Rain, hose water and spilt chemical must stay out of a hull full of electrics. This part seals the sloping tail cover, 400 mm wide, which comes off for service.

Measure down the slope from its upper corner, and sideways from the middle. The cover starts at 4 mm and the hull's slope ends at 212 mm. The hull offers a seat all round: the first 36 mm, the last 30 mm, and on both sides from 176 to 200 mm out. Its outer edges are bent with a radius of 6 mm, so it is flat only to 194 mm out and to 209 mm down.

M6 screws pass at ±186 mm, at 25, 100 and 185 mm down, and at ±67 mm, at 25 and 194 mm down. Round each screw a washer 12 mm across and 1.6 mm thick lies between cover and hull, and sets the gap. 60 a year.

The washers fix the gap at 1.6 mm, so the foam is 2.4 mm thick when free and is squeezed by a third, however hard the screws are pulled. Closed cells keep it from soaking up water, and an adhesive face holds it to the cover when that comes off.

It is one frame without joints, as each joint could leak. It is cut by laser from sheet, so it needs no die at this volume.

The window follows the edges of the hull's seat. That leaves bars of 32 mm at the top, 30 mm at the bottom and 20 mm at the sides. The side bars are centred on the screws, so 4 mm of foam remains on each side of a washer. The outermost 2 mm lie over the hull's bend, where the gap grows to 2.0 mm and the squeeze falls to 18%. At the bottom the last 3 mm lie over a bend too, which leaves 27 mm on the flat. The ten holes are 12 mm and hold the washers in place during fitting.

The model, in FreeCAD:

```python
"""Tail gasket."""

import math
import FreeCAD as App
import Part
from FreeCAD import Vector

HULL_HALF, HULL_FLANGE, HULL_SCREW_Y = 200, 24, 186
SHOULDER, TAIL = (-216, 390), (-386, 263)
GASKET_FREE = 2.4
GASKET_WIDE, OPENING_HALF = 20, HULL_HALF - HULL_FLANGE
SHOULDER_RAIL = (24, 36)
TAIL_LIP = 30
CHIN_SCREW_Y = 67
TAIL_DROP = 4
TAIL_SCREWS = (25, 100, 185)
TAIL_SCREW_IN = 18  # from a cross seam


a = SHOULDER
b = TAIL
start = TAIL_DROP
bars = (SHOULDER_RAIL[1], TAIL_LIP)

long, half = math.dist(a, b), HULL_SCREW_Y + GASKET_WIDE / 2

cover_holes = [(along, side * HULL_SCREW_Y) for along in TAIL_SCREWS for side in (-1, 1)]
seam_holes = [(along, side * CHIN_SCREW_Y) for along in (TAIL_SCREWS[0], long - TAIL_SCREW_IN) for side in (-1, 1)]

frame = Part.makeBox(long - start, 2 * half, GASKET_FREE, Vector(start, -half, 0))
opening = Part.makeBox(long - bars[1] - bars[0], 2 * OPENING_HALF, GASKET_FREE + 2, Vector(bars[0], -OPENING_HALF, -1))
holes = [
    Part.makeCylinder(6, GASKET_FREE + 2, Vector(x, y, -1))  # holds an ISO 7089 M6 washer
    for x, y in cover_holes + seam_holes
]

result = frame.cut([opening] + holes)
Part.show(result)
```
